A robot's hydraulic valves sit on a block that is fixed to a 4.76 mm steel wall, with the valves between block and wall. These posts hold the block off the wall.

Positions are from the middle of the block's face:
- four posts, at ±25 mm across and ±95 mm along;
- the row of valves ends at ±89.5 mm along, the block at ±101 mm;
- the valves stand 35 mm off the block and must not touch the wall.

An M5 screw passes through the wall and each post into the block, and clamps with up to 6 kN. The bank weighs about 6 kg and is shaken as the robot drives. It is put in through a side opening, where there is no hand room for loose pieces. Oil mist and some water get in. Make 48 a year.

The valves need 35 mm, so the post is 37 mm long and leaves 2 mm to the wall.

Its diameter is limited by the last valve, whose end is 5.5 mm from the post's axis. A 9.525 mm bar has a radius of 4.76 mm and clears it by 0.7 mm. A 12 mm bar would hit it. The bore is 5.5 mm for the M5 screw, which leaves a 2 mm wall. Under 6 kN that ring of 47 mm² carries 126 MPa, well within S355.

The posts are welded to the steel wall, so nothing has to be held in place while the bank goes in. The weld runs only round the half of the foot that faces away from the valves: on the near side a 3 mm fillet would still be 2.3 mm high at the last valve's end, where there are only 2 mm. Half a seam is enough, as the screw clamps the post to the wall. But a seam on one side pulls the post over as it cools, and a tilt of 1° would shift its far end by 0.65 mm, where the screw has only 0.25 mm of play a side. So an M5 screw and nut clamp each post square to the wall until its weld is cold. Each is a piece of bar, faced to length and drilled through, then painted with the wall.

CAD program (build123d, mm):

```python
"""Manifold post."""

import math
from functools import cache
from build123d import *

CLEAR = {3: 3.4, 4: 4.5, 5: 5.5, 6: 6.6, 8: 9, 10: 11, 12: 13.5}  # ISO 273 medium
VALVE = (48, 35, 35)
MANIFOLD_POST = (9.525, VALVE[2] + 2)


def outline(*corners):
    """A flat face through corners (x, y); a corner (x, y, r) is rounded, and (x, y, -c) is chamfered."""
    if sum(a[0] * b[1] - b[0] * a[1] for a, b in zip(corners, corners[1:] + corners[:1])) < 0:
        corners = corners[::-1]
    points, turns = [Vector(*corner[:2]) for corner in corners], []
    for k, (corner, at) in enumerate(zip(corners, points)):
        size = corner[2] if len(corner) > 2 else 0
        back, ahead = (points[k - 1] - at).normalized(), (points[(k + 1) % len(points)] - at).normalized()
        half = math.radians(back.get_angle(ahead)) / 2
        reach = size / math.tan(half) if size > 0 else -size
        crown = at + (back + ahead).normalized() * (size / math.sin(half) - size) if size > 0 else None
        turns.append((at + back * reach, crown, at + ahead * reach))
    edges = []
    for (start, crown, end), following in zip(turns, turns[1:] + turns[:1]):
        if crown is not None:
            edges.append(Edge.make_three_point_arc(start, crown, end))
        edges += [Edge.make_line(a, b) for a, b in [(start, end)] * (crown is None) + [(end, following[0])] if (a - b).length > 1e-6]
    return Face(Wire(edges))


def half_section(*corners):
    """The section of a round piece about z, through corners (radius, z)."""
    return Plane.XZ * outline(*corners)


def sleeve(bore, outside, start, end, edge=0):
    return half_section((bore / 2, start, edge), (outside / 2, start, edge), (outside / 2, end, edge), (bore / 2, end, edge))


@cache
def make_manifold_post():
    with BuildPart() as part:
        revolve(sleeve(CLEAR[5], MANIFOLD_POST[0], 0, MANIFOLD_POST[1]))
    return part.part


result = make_manifold_post()
```
